- Presses a stripped cable of 4 to 25 mm² down onto a copper shelf and keeps pressing for life, with no retightening. 150,000 a year.
- Datum: the shelf's clamping edge; "behind" is along the cable, "up" is square to it.
- Shelf: top face at 0, 2 thick, from 1.6 to 17 behind. A nose 7.4 wide reaches 2.4 ahead of the edge.
- Fixed post: 10 diameter, centred 29 behind and 1 below.
- Chamber: 14.9 wide.
- The 8.2 mm gauge must pass over the nose when open.
- A 5.5 mm screwdriver, pushed in from the front below the cable, opens it by lifting; it must not be possible to overbend it.
- Pulls to hold: 60 N on 4 mm², 80 N on 6 mm², 135 N on 25 mm².

One strip does the clamping: its heel rests under the shelf, a loop runs round the post, and a gate with a window hooks over the nose. Clamping force runs from gate to shelf inside the spring, so the plastic hardly feels it.

The strip is hard 301 stainless, 1.8 x 14 mm, pierced, blanked and formed. The loop's inside radius is 5.4 mm, three thicknesses, which needs a bending trial. The width narrows to 6 mm where the bending moment is small, so more of the strip shares the bending.

The window is 8.6 mm wide and 10.8 mm high. Turned 16.5°, its upper edge stands 8.4 mm above the shelf, and its lower edge then meets the nose and stops the spring.

The pulls set the strip's thickness. Lever squared over width, summed along it, is about 3,900 mm²; divided by 190,000 N/mm² x 1.8³/12 that is 0.042 mm of lift per newton. Formed to this shape, it presses with about 54 N on 4 mm² (2.3 mm high) and 132 N on 25 mm² (5.6 mm high), just under the pulls of 60 N and 135 N. A 1.4 mm strip would press with only about 25 N and 62 N.

The housing's designer is asked to slim the post from 10 to 9 mm, and the spring is drawn for that. The loop turns through 220°, and opening bends it by up to 16.5° more. Its inside radius then shrinks from 5.4 to about 5.0 mm, so it would bind on a 10 mm post; the 9 mm post leaves it about 0.5 mm. To reach the stop, the screwdriver must lift the knee, 8 mm behind the edge, with about 320 N. At the back of the loop, 27 mm further on, the stress is then 6 x 320 x 27 / (14 x 1.8²), about 1,150 MPa, so the strip's proof stress must be above that.

Friction on two faces, at 0.3 each, holds only 0.6 of the clamping force. Even with the 1.8 mm strip every size depends on the edge's bite, 6 mm² with its 80 N most of all, so pull tests on all sizes must decide.

CAD program (FreeCAD, mm):

```python
"""Cage spring."""

import FreeCAD as App
import Part
from FreeCAD import Vector
from math import acos, asin, atan, copysign, cos, degrees, hypot, radians, sin

COPPER = 2
SHELF = (-17, -1.6)
STRIP, STRIP_W, WAIST_W, WINDOW_W = 1.8, 14, 6, 8.6
WAIST = [(-34, STRIP_W), (-16, WAIST_W), (-11.5, WAIST_W), (-4.5, STRIP_W)]  # the width follows the bending moment
LOOP_R, KNEE_R, FLAT, PIVOT, OPENING = 6.3, 7.8, 1.8, (-29, -1), 16.5
GATE_R, GATE_LEAN, GATE_SPAN = 29.3, -8, (-3.8, 8)  # the gate stands square to this line from the pivot, and reaches so far to each side
WINDOW = [(up - PIVOT[1] - (GATE_R + STRIP / 2) * sin(radians(lean))) / cos(radians(lean))  # its edges meet the nose at both ends of the stroke
          for up, lean in ((-COPPER, GATE_LEAN + OPENING), (0, GATE_LEAN))]
HEEL_TIP = (SHELF[1], -COPPER - STRIP / 2)
RISE = acos((HEEL_TIP[1] + LOOP_R - PIVOT[1]) / hypot(2 * LOOP_R, FLAT)) - atan(FLAT / (2 * LOOP_R))
HEEL = HEEL_TIP[0] - PIVOT[0] - 2 * LOOP_R * sin(RISE) - FLAT * cos(RISE)
KNEE_SPAN = hypot(GATE_R - KNEE_R, GATE_SPAN[0])
BACK_SLANT = asin((LOOP_R - KNEE_R) / KNEE_SPAN)
BACK_WAY = GATE_LEAN + degrees(BACK_SLANT + asin(GATE_SPAN[0] / KNEE_SPAN))
CAGE_RUNS = [(HEEL, LOOP_R, -degrees(RISE)),  # a straight, then a bend's radius and angle
             (FLAT, LOOP_R, 180 + degrees(RISE) + BACK_WAY),
             (KNEE_SPAN * cos(BACK_SLANT), KNEE_R, 90 + GATE_LEAN - BACK_WAY)]


def turned(vector, angle):
    return App.Rotation(Vector(-1, 0, 0), angle).multVec(vector)


def cage_face():
    """The strip from the side: heel, rise behind the shelf, loop, back, knee and gate."""
    at, way = Vector(-STRIP_W / 2, -HEEL_TIP[0], HEEL_TIP[1]), Vector(0, 1, 0)
    left, right = [], []
    for straight, radius, turn in CAGE_RUNS:
        bend = at + way * straight
        middle = bend + turned(way, copysign(90, turn)) * radius
        for curves, offset in ((left, STRIP / 2), (right, -STRIP / 2)):
            across = turned(way, 90) * offset
            start = bend + across
            spoke = start - middle
            curves.append(Part.LineSegment(at + across, start))
            curves.append(Part.Arc(start, middle + turned(spoke, turn / 2), middle + turned(spoke, turn)))
        at, way = middle + turned(bend - middle, turn), turned(way, turn)
    end = at + way * (GATE_SPAN[1] - GATE_SPAN[0])
    for curves, offset in ((left, STRIP / 2), (right, -STRIP / 2)):
        across = turned(way, 90) * offset
        curves.append(Part.LineSegment(at + across, end + across))
    tips = [Part.LineSegment(left[0].StartPoint, right[0].StartPoint),
            Part.LineSegment(left[-1].EndPoint, right[-1].EndPoint)]
    edges = [curve.toShape() for curve in left + right + tips]
    return Part.Face(Part.Wire(Part.sortEdges(edges)[0]))


spring = cage_face().extrude(Vector(STRIP_W, 0, 0))

points = [Vector(width / 2, -out, -GATE_R) for out, width in WAIST]
waist = Part.Face(Part.makePolygon(points + points[:1])).extrude(Vector(0, 0, 2 * GATE_R))
spring = spring.cut(waist).cut(waist.mirror(Vector(0, 0, 0), Vector(1, 0, 0)))

window = Part.makeBox(WINDOW_W, 2 * STRIP, WINDOW[1] - WINDOW[0],
                      Vector(-WINDOW_W / 2, -GATE_R - STRIP, WINDOW[0]))
gate = App.Placement(Vector(0, -PIVOT[0], PIVOT[1]), App.Rotation(Vector(1, 0, 0), -GATE_LEAN))
spring = spring.cut(window.transformed(gate.toMatrix()))

result = spring
Part.show(result)
```
